The upper end of a water-fed grinding spindle needs a lid that keeps drips out of its motor. Datum: the motor housing's top rim, 180 mm outside and 150 mm inside; x right, y back.

Inside, the rim of a cooling sleeve lies 6 mm down, and windings come up to 12 mm below the datum. Six M8 screws on a 165 mm circle, from 0° on, run down through everything. The 30 mm shaft turns at 6000 rpm and ends 30 mm up, under a rotary union that may weep. A slinger seal on the shaft needs a still, flat face at 23 mm, out to 43 mm diameter.

On top sit a power socket at y -56 (20 mm body, earthed metal shell, two M4 screws 36 apart in x), an air silencer, G1/8, at y 56, and a stay with two M5 screws at x 54, y ±9. Bearing air leaves by the silencer. 60 a year.

Water on top is the thing to defeat, so the shaft's hole is raised. A collar 50 mm wide stands 8 mm above the lid and ends at 23 mm, where the slinger's lip runs on it. What the union weeps is flung off outside, and a puddle would have to be 8 mm deep to reach the hole. That hole is 31 mm, 0.5 mm clear of the shaft.

The lid is turned from 6061 in two set-ups, then drilled and tapped in a jig. It is 180 mm wide, like the housing, and 15 mm thick. The M4 and M5 threads are 11 mm deep and stay blind, so no water follows a screw inside. Besides the shaft, only socket, silencer and the long screws pass through.

Below, a 149.94 mm skirt centres the lid in the housing. At 6 mm long it would touch the sleeve's rim, and a sleeve 0.1 mm too long would hold the lid off the housing and let water in at the joint. So it is 5.7 mm long, and only the housing's rim carries the lid. The 0.3 mm gap takes up an error of 0.1 mm each in sleeve, housing and skirt. The skirt is hollowed to 138 mm, which leaves the motor's wires room above the windings. Hard anodising guards the wet surface, but it also insulates, and the lid lies over live wires. So the socket's two M4 threads are masked from it, and their screws join the lid to the socket's earthed shell.

CAD program (CadQuery, mm):

```python
"""Motor cap. The motor housing's top rim, the datum, lies at z = 500."""

import cadquery as cq

CLEAR = {3: 3.4, 4: 4.5, 5: 5.5, 6: 6.6, 8: 9, 10: 11, 12: 13.5, 16: 17.5}
G18 = 9.728
EDGE = 0.5
TIE_PCD = 165
MOTOR_VENT_AT = (0, 56)
JACKET_TOP = 500
CAP_TOP = 515
COLLAR_TOP = 523
CAP_DEEP = 11
SOCKET_AT = (0, -56)
SOCKET_HOLE = 20
MOTOR_D = 180
JACKET_D = 150
SLEEVE_TOP = JACKET_TOP - 6
SKIRT_END = SLEEVE_TOP + 0.3  # clear of the sleeve, so that only the housing's rim carries the cap

SOCKET_SCREWS = [(SOCKET_AT[0] + x, SOCKET_AT[1]) for x in (-18, 18)]
SPINDLE_STAY_SCREWS = [(54, -9), (54, 9)]

# (radius, z), rising, with the outer corners broken
SPIGOT_R = (JACKET_D - 0.06) / 2
MOTOR_CAP_OUTSIDE = [
    (SPIGOT_R - EDGE, SKIRT_END),
    (SPIGOT_R, SKIRT_END + EDGE),
    (SPIGOT_R, JACKET_TOP),
    (MOTOR_D / 2 - EDGE, JACKET_TOP),
    (MOTOR_D / 2, JACKET_TOP + EDGE),
    (MOTOR_D / 2, CAP_TOP - EDGE),
    (MOTOR_D / 2 - EDGE, CAP_TOP),
    (25, CAP_TOP),
    (25, COLLAR_TOP - EDGE),
    (25 - EDGE, COLLAR_TOP),
]
MOTOR_CAP_BORE = [
    (69 + EDGE, SKIRT_END),
    (69, SKIRT_END + EDGE),
    (69, JACKET_TOP),
    (15.5 + EDGE, JACKET_TOP),
    (15.5, JACKET_TOP + EDGE),
    (15.5, COLLAR_TOP - EDGE),
    (15.5 + EDGE, COLLAR_TOP),
]

# the slinger's lip runs on its collar: what weeps from the union is thrown off outside the motor
cap = (
    cq.Workplane("XZ")
    .polyline(MOTOR_CAP_OUTSIDE + MOTOR_CAP_BORE[::-1])
    .close()
    .revolve(360, (0, 0, 0), (0, 1, 0))
)

cap = (
    cap.copyWorkplane(cq.Workplane("XY", origin=(0, 0, CAP_TOP)))
    .polarArray(TIE_PCD / 2, 0, 360, 6)
    .hole(CLEAR[8])
    .pushPoints([SOCKET_AT])
    .hole(SOCKET_HOLE)
    .pushPoints([MOTOR_VENT_AT])
    .hole(G18)  # the upper journal's spent air cools the rotor and leaves here
    .pushPoints(SOCKET_SCREWS)
    .hole(4, CAP_DEEP)  # masked from the anodising: their screws earth the cap
    .pushPoints(SPINDLE_STAY_SCREWS)
    .hole(5, CAP_DEEP)
)

result = cap
```
